Near each end of its stroke, an air cylinder's piston must push a round spear into a lip seal for a 20 mm shaft, and so trap air over at least the last 20 mm. With the piston at its end stop, the seal's lip is 6.1 mm from the piston's hub face, and the 22 mm pocket around the spear ends at least 36 mm from that face. One spear sits over the 16 mm piston rod, whose 12 mm end passes through it; the other covers an M8 screw head on a 16 mm washer. Either way a 12.5 kN clamp force passes through the spear into the hub. It must also hold a polyurethane bumper, whose inner lip is 1.5 mm thick with an 18.2 mm bore, against the hub. Each cylinder has two: 40,000 a year.

One shape can serve both ends: a cup with a 12 mm hole in its floor and a 16.25 mm bore that clears both the rod and the washer. It is turned from 6061-T6 bar.

The 6 mm floor takes the clamp. The rod's shoulder bears on about 86 mm², so the pressure is 12,500 / 86 = 145 MPa, roughly half the alloy's yield.

Outside, the spear is 20 mm and 35 mm long, which leaves at least 1 mm to the end of the pocket. Its last 2.5 mm taper to 18 mm, to open the seal's lip gently. The full diameter ends 32.5 mm from the hub, so braking lasts 32.5 − 6.1 = 26 mm.

At the hub end an 18 mm neck, 1.5 mm long, fits inside the bumper. The 20 mm shoulder above it traps the bumper's lip without another fastener.

CAD program (CadQuery, mm):

```python
"""Cushion spear."""

import cadquery as cq

HUB = 12
SPEAR, SPEAR_L, SPEAR_FLOOR, SPEAR_BORE, SPEAR_NECK, LIP = 20, 35, 6, 16.25, 18, 1.5
SPEAR_LINE = [(SPEAR_NECK, 0), (SPEAR_NECK, LIP), (SPEAR, LIP), (SPEAR, SPEAR_L - 2.5), (SPEAR - 2, SPEAR_L)]


def spin(line):
    """Revolves (diameter, z) points, closed to the axis."""
    line = [(0, line[0][1]), *line, (0, line[-1][1])]
    return (
        cq.Workplane("XZ")
        .polyline([(d / 2, z) for d, z in line])
        .close()
        .revolve(360, (0, 0, 0), (0, 1, 0))
    )


spear = (
    spin(SPEAR_LINE)
    .faces(">Z")
    .workplane(origin=(0, 0, SPEAR_L))
    .cboreHole(HUB, SPEAR_BORE, SPEAR_L - SPEAR_FLOOR)
)

result = spear
```
